Shells on the exoskeleton's knee braces are held to the leg cuffs at six points that the wearer should be able to undo by hand. Design one knob for all six.

It turns an M4 stud, whose other end screws into a brass thread in the cuff. Its underside bears on a flat seat, which is the datum, with the stud's hole of 4.5 mm in the middle. Some seats lie in a round recess of 24 mm diameter, whose rim follows the curved shell: the deepest is 4.2 mm deep at its sides and 5.7 mm at top and bottom. 

It only needs finger tightness; other screws share the load. Sweat, rain and knocks are normal. Twelve a year.

A dozen small round pieces a year are quickest as filament prints. PETG stands sweat and knocks, and the knob prints on its base with the dome up, so it needs no support.

It is 23 mm across, which leaves 0.5 mm all round in the 24 mm recess. The full width ends about 4.7 mm up. In the deepest recess that is 0.5 mm above the rim at the sides, but 1 mm below it at top and bottom. From there it narrows to an 11 mm top at 14 mm height, with rounded edges that don't catch on clothing.

The stud is not threaded into plastic. A blind 5 mm hole, 8 mm deep, takes a melted-in M4 brass insert 6 mm long; the last 2 mm hold displaced plastic. The stud is bonded into the insert with epoxy, 6 mm deep: held by its thread alone, it could stay in the cuff when the knob is undone.

The knob must come undone with wet hands too. Its sides lean in by 37°, and if they were smooth, pinching fingers would slide off unless friction reached 0.75, more than wet skin finds on smooth plastic. So it has six upright half-round flutes round the rim, 6 mm wide and 3 mm deep, whose flanks the fingertips push on. They run out 10 mm up, well above the deepest recess, leave 6 mm of plastic round the insert's hole, and print without support. Their edges print nearly square, so they are rubbed round with emery cloth to keep them from catching on clothing.

CAD program (CadQuery, mm):

```python
"""Knob."""

import cadquery as cq

KNOB_D, KNOB_H, KNOB_TIP_D, KNOB_RIM = 23, 14, 11, 6
FLUTES, FLUTE_W = 6, 6  # half-round, for wet fingers; their edges are rubbed round after printing


def outline(points):
    """A closed sketch; a point's third value rounds that corner."""
    corners = [p[:2] for p in points]
    sketch = cq.Sketch().polygon(corners + corners[:1])
    for p in points:
        if len(p) > 2:
            sketch = sketch.reset().vertices(cq.selectors.NearestToPointSelector((*p[:2], 0))).fillet(p[2])
    return sketch.reset()


r = KNOB_D / 2
profile = outline([(0, KNOB_H - 1), (1.5, KNOB_H - 1), (1.5, KNOB_H), (KNOB_TIP_D / 2, KNOB_H, 2), (r, KNOB_RIM, 4), (r, 1), (r - 1, 0), (2.5, 0), (2.5, 8), (0, 8)])  # the hole takes an M4 insert, into which the stud is bonded
knob = cq.Workplane("XZ").placeSketch(profile).revolve(360, (0, 0, 0), (0, 1, 0))

flutes = (
    cq.Workplane("XY")
    .polarArray(r, 180 / FLUTES, 360, FLUTES)
    .circle(FLUTE_W / 2)
    .extrude(KNOB_H, both=True)
)

result = knob.cut(flutes)
```
